Six of these arms reach out from the back of a robot track's bed. Four carry the tray in which a cable chain lies, and two carry a terminal box. The datum is the beam's outer face and the underside of tray and box. Two M8 screws enter the beam one above the other, 58 and 93 mm up; the beam's flat face begins 34 mm up. Tray and box are centred 197 mm out: the tray has M6 screws 60 mm apart across it, the box 100 mm apart. The floor is 42 mm below, and a floor anchor's washer comes within 52 mm of an arm's middle. Each arm bears up to 100 N. The tray is earthed to the bed through its screws and the arms. The hall is dry but dusty, and 360 arms a year are needed.

An angle does the whole job: one leg against the beam, the other under the load. It is laser-cut from 6 mm S235 and folded once, 80 mm wide, which keeps it 12 mm clear of the nearest anchor washer.

With 100 N at 197 mm, the bend sees 19.7 N·m. A section of 80 x 6 mm takes that at 41 MPa, and the load sinks about 1.5 mm, the upright leg's bending included. It is no step: a person of 1,000 N would bend it.

The upright leg is 116 mm high and gives both M8 screws room on the beam's flat. The lower leg reaches 267 mm from the beam, 70 mm past the load's centre. It has four M6 threads, two for the tray and two for the box, so one piece serves both. The 6 mm thickness gives a full diameter of thread, and no nuts are needed close to the floor. The arm is powder coated, but the seats of the M8 screws' heads and the M6 threads are masked, as the tray is earthed through them.

The model, in CadQuery:

```python
"""Tray arm. y counts from the beam's outer face, and z from the arm's own underside, 6 mm below the underside of tray and box."""

import cadquery as cq

BED_W = 780
LINK_H = 62
CHAIN_Y = 587
CHAIN_LOW = 75
CHAIN_SCREW_PITCH = 60
ARM_T = 6
ARM_W = 80
ARM_H = 116
ARM_SCREW_Z = (100, 135)
TRAY_W = 140
TRAY_T = 2
BOX_W = 120
BOX_LUG = 20
TRAY_FLOOR = CHAIN_LOW - LINK_H / 2
TRAY_Z = TRAY_FLOOR - TRAY_T
ARM_Z = TRAY_Z - ARM_T
CLEARANCE = {5: 6.6, 6: 6.6, 8: 9, 10: 11, 12: 13.5, 16: 17.5}

ARM_REACH = CHAIN_Y - BED_W / 2
ARM_END = ARM_REACH + TRAY_W / 2

# folded sheet; the inside radius is one thickness
part = (
    cq.Workplane("YZ")
    .polyline([(0, 0), (ARM_END, 0), (ARM_END, ARM_T), (ARM_T, ARM_T), (ARM_T, ARM_H), (0, ARM_H)])
    .close()
    .extrude(ARM_W / 2, both=True)
    .edges(cq.selectors.NearestToPointSelector((0, ARM_T, ARM_T)))
    .fillet(ARM_T)
    .faces("<Z")
    .edges("<Y")
    .fillet(2 * ARM_T)
)

# beam
part = (
    part.copyWorkplane(cq.Workplane("XZ"))
    .pushPoints([(0, z - ARM_Z) for z in ARM_SCREW_Z])
    .hole(CLEARANCE[8], ARM_T)
)

# tray and box, M6
part = (
    part.copyWorkplane(cq.Workplane("XY", origin=(0, ARM_REACH, ARM_T)))
    .rarray(1, CHAIN_SCREW_PITCH, 1, 2)
    .hole(6, ARM_T)
    .rarray(1, BOX_W - BOX_LUG, 1, 2)
    .hole(6, ARM_T)
)

result = part
```
